The rotating top of a drone's outrunner motor joins the magnet ring to the shaft and the propeller. Datum: the face on which the propeller hub sits; depths run down from it.

- Shaft: 12 mm, with a head 15 mm across that rests on the datum face. A shim ring, 15 mm outside, bears from below at 6 mm.
- Propeller hub: four M3 screws at (±7.5, ±9.8), reaching 6 mm down.
- Two screw tips stand 1.6 mm below the datum at 31 mm radius.
- Magnet ring: 94 mm outside, 89 mm inside, its top edge at 9 mm.
- Stationary windings reach up to 7.2 mm below the datum, between radii of 30 and 39 mm.
- The stationary bearing tower, 32 mm across, reaches up to 7 mm below the datum.
- Loads: 157 N of thrust upward, 6.5 N m at peak, 4,000 rpm.
- Rain falls on it from above.
- 1,200 a year.

Balance and a true magnet ring matter most at 4,000 rpm, so the bell is turned from 6061-T6, with the shaft bore and ring seat on one axis.

The shaft bore is 11.97 mm, a press fit, and 6 mm long. Thrust doesn't rely on that grip: the bell pushes up against the shaft's head. A 34 mm boss seats the hub and gives the four M3 threads their 6 mm.

The roof is 2 to 3 mm thick and falls toward the rim, so it sheds water. Its underside clears the bearing tower by 1 mm and the windings by 1.2, and its top clears the screw tips by 1.8.

The skirt overlaps the magnet ring by 3 mm with 0.05 mm for glue. Peak torque puts 6.5 / 0.047 = 138 N on that joint, under 0.2 MPa. The skirt is 97 mm across and its lip covers the joint from rain. A small bevel inside leads the ring in.

The model, in CadQuery:

```python
"""Motor bell. z runs up from the underside of the motor's base; the datum face, where the hub sits, is at z = 38."""

import cadquery as cq


def four(x, y):
    return [(x, y), (-x, y), (-x, -y), (x, -y)]


SHELF_Z = 8
BEARING = (12, 24, 6)
RING_R = 47
RING_WALL = 2.5
RING_H = 21
BELL_R, BELL_LIP, BELL_UNDER, BELL_EDGE, BOSS_R, BOSS_Z = 48.5, 26, 32, 34, 17, 38
BELL_OUTSIDE = [(BELL_R, BELL_LIP), (BELL_R, BELL_EDGE - 1.5), (BELL_R - 1.5, BELL_EDGE), (BOSS_R, BELL_EDGE + 1), (BOSS_R, BOSS_Z)]
BELL_INSIDE = [(RING_R + 0.35, BELL_LIP), (RING_R + 0.05, BELL_LIP + 0.3), (RING_R + 0.05, SHELF_Z + RING_H), (RING_R - RING_WALL, SHELF_Z + RING_H), (RING_R - RING_WALL, BELL_UNDER),
               (BEARING[0] / 2 - 0.015, BELL_UNDER), (BEARING[0] / 2 - 0.015, BOSS_Z - 0.6), (BEARING[0] / 2 + 0.6, BOSS_Z)]
HUB_SCREW = (7.5, 9.8)


def lathe_section(outside, inside):
    """Half section about z, from the outer and the inner line, both with z rising."""
    return cq.Workplane("XZ").polyline(outside + inside[::-1]).close()


bell = (
    lathe_section(BELL_OUTSIDE, BELL_INSIDE)
    .revolve(360, (0, 0, 0), (0, 1, 0))
    .faces(">Z")
    .workplane(origin=(0, 0, BOSS_Z))
    .pushPoints(four(*HUB_SCREW))
    .hole(2 * 1.5)
)

result = bell
```
